Behind the bath stands a column with mains and 24 V electrics and the stirrer motor, about 100 W in all. Its open back needs a removable cover that lets the heat out, keeps fingers and drips off, and is earthed.

Datum: column middle x 0, its rear face y 0, bench z 0. The column is 532 mm wide; its opening is 492 mm between the side returns. M4 nuts sit in the returns at x ±255, z 125, 295 and 465. A fixed panel ends at z 105.5 below, and the hood begins at z 488 above.

Low down, only the side from x 100 outward is free of mains parts. The motor hangs in the middle, from z 400 up. The earth core ends at x 150, z 185, on a press-in stud for a 4 mm hole. The rating is IP20, the yearly need 60.

Warm air rises, so the cover takes air in low and lets it out high. Louvres do both and shed drips, because they open downward. A turret press forms them with a standard tool, which suits 60 a year in 1.2 mm DC01 steel, powder coated.

Six louvres lie round x 170, z 150, on the side without mains. Fifteen more lie round z 440, behind the motor, where the heat gathers. Each is 60 mm long and leaves a gap of about 3.8 mm, well under a finger's width.

The plate is 526 mm wide and runs from z 106.5 to 487.5, just clear of panel and hood. Its lower edge is folded in by 15 mm, over 482 mm, so that it passes between the returns and stiffens the sheet. Six 5.5 mm holes give the M4 screws play, and a 4 mm hole takes the earth stud.

The model, in CadQuery:

```python
"""Column cover."""

import cadquery as cq

SIDES = (-1, 1)
CLEAR = {3: 3.4, 4: 4.5, 5: 5.5, 6: 6.6, 8: 9}
BEND_R = 1.5  # inside radius on the brake
SHELL_T = 1.2
COVER_W = 526
PANEL_TOP = 106
FOLD_W = 482
FOLD_D = 15
COVER_SCREWS = [(s * 255, z) for s in SIDES for z in (125, 295, 465)]
LOUVRE_L, LOUVRE_W, LOUVRE_H, LOUVRE_PITCH = 60, 10, 5, (70, 16)  # they open downward
LOUVRES = [((170, 150), (2, 3)), ((0, 440), (5, 3))]  # middle, columns and rows; the lower ones lie on the 24 V side
VENTS = [
    (x + (i - (columns - 1) / 2) * LOUVRE_PITCH[0], z + (j - (rows - 1) / 2) * LOUVRE_PITCH[1])
    for (x, z), (columns, rows) in LOUVRES
    for i in range(columns)
    for j in range(rows)
]
COVER_EARTH = (150, 185)
HOOD_Z = 488


def louvre():
    """The room under a louvre that stands on y = 0 and opens toward -z."""
    outline = (
        cq.Workplane("XY")
        .polyline([
            (-LOUVRE_L / 2, 0),
            (LOUVRE_L / 2, 0),
            (LOUVRE_L / 2 - LOUVRE_H, LOUVRE_H),
            (LOUVRE_H - LOUVRE_L / 2, LOUVRE_H),
        ])
        .close()
        .extrude(LOUVRE_W, both=True)
    )
    return (
        cq.Workplane("YZ")
        .polyline([(0, -LOUVRE_W / 2), (LOUVRE_H, -LOUVRE_W / 2), (0, LOUVRE_W / 2)])
        .close()
        .extrude(LOUVRE_L / 2, both=True)
        .intersect(outline)
    )


low, high, hood = PANEL_TOP + 0.5, HOOD_Z - 0.5, louvre()
bend = BEND_R + SHELL_T  # outside radius

# folded sheet, bent back along the bottom
cover = (
    cq.Workplane("YZ")
    .moveTo(SHELL_T - FOLD_D, low)
    .lineTo(-BEND_R, low)
    .tangentArcPoint((bend, bend))
    .lineTo(SHELL_T, high)
    .lineTo(0, high)
    .lineTo(0, low + bend)
    .tangentArcPoint((-BEND_R, -BEND_R))
    .lineTo(SHELL_T - FOLD_D, low + SHELL_T)
    .close()
    .extrude(FOLD_W / 2, both=True)
)

# full-width face above the bend
cover = cover.union(
    cq.Workplane("XY", origin=(0, 0, low + bend))
    .box(COVER_W, SHELL_T, high - low - bend, centered=(True, False, False))
)

for d, places in ((CLEAR[5], COVER_SCREWS), (4, [COVER_EARTH])):
    cover = cover.cut(cq.Workplane("XZ").pushPoints(places).circle(d / 2).extrude(-SHELL_T))

for x, z in VENTS:
    cover = cover.union(hood.translate((x, SHELL_T, z)))
for x, z in VENTS:
    cover = cover.cut(hood.translate((x, 0, z)))

result = cover
```
